In a small motor, the front bearing's outer ring must be held in its seat from behind. The keeper does that, close in front of the windings. Datum: the bearing's rear face and the motor's axis.

- Bearing: 35 mm outside; it stands up to 0.2 mm proud of the hub round it.
- Hub: three blind M3 threads on a 44 mm circle, at 90°, 210° and 330°.
- A shaft collar 19 mm across turns inside.
- Windings begin 4.5 mm behind the datum, from radius 20 outward. Insulator posts begin 2 mm behind it, from radius 28.
- The hollow round the hub is 61 mm across.
- Thrust of 68 N on the bearing, away from its seat.
- Inside the sealed motor, warm and dry; 20,000 a year.

A flat ring of 3 mm S235 is enough for 68 N, and blanking makes it in one stroke. The three holes are drilled and countersunk afterwards in a jig, then the ring is zinc plated.

The countersinks are what the space asks for. A pan head 2.4 mm high on a 3 mm plate would reach 5.4 mm back, into windings that start at 4.5. Sunk heads end flush at 3 mm and leave 1.5 mm free.

The outside is 54 mm. That leaves 1.6 mm of metal beyond each 6.8 mm countersink and stays 1 mm inside the insulator posts. The bore is 27 mm, which covers the bearing's outer ring and clears the turning collar by 4 mm all round.

The ring's face is plain. Since the bearing stands proud of the hub, the screws pull the plate onto the bearing first.

The part in build123d (millimetres):

```python
"""Bearing keeper."""

from math import cos, radians, sin
from build123d import *

M3_CLEAR = 3.4
KEEPER_D, KEEPER_BORE, KEEPER_T, KEEPER_PCD = 54, 27, 3, 44
KEEPER_ANGLES = (90, 210, 330)
SINK_D = 6.8


def polar(r, angle):
    return r * cos(radians(angle)), r * sin(radians(angle))


KEEPER_SCREWS = [polar(KEEPER_PCD / 2, a) for a in KEEPER_ANGLES]

with BuildPart() as keeper:
    with BuildSketch():
        Circle(KEEPER_D / 2)
        Circle(KEEPER_BORE / 2, mode=Mode.SUBTRACT)
    extrude(amount=KEEPER_T)
    with Locations(*[(x, y, KEEPER_T) for x, y in KEEPER_SCREWS]):
        CounterSinkHole(M3_CLEAR / 2, SINK_D / 2, counter_sink_angle=90)

result = keeper.part
```
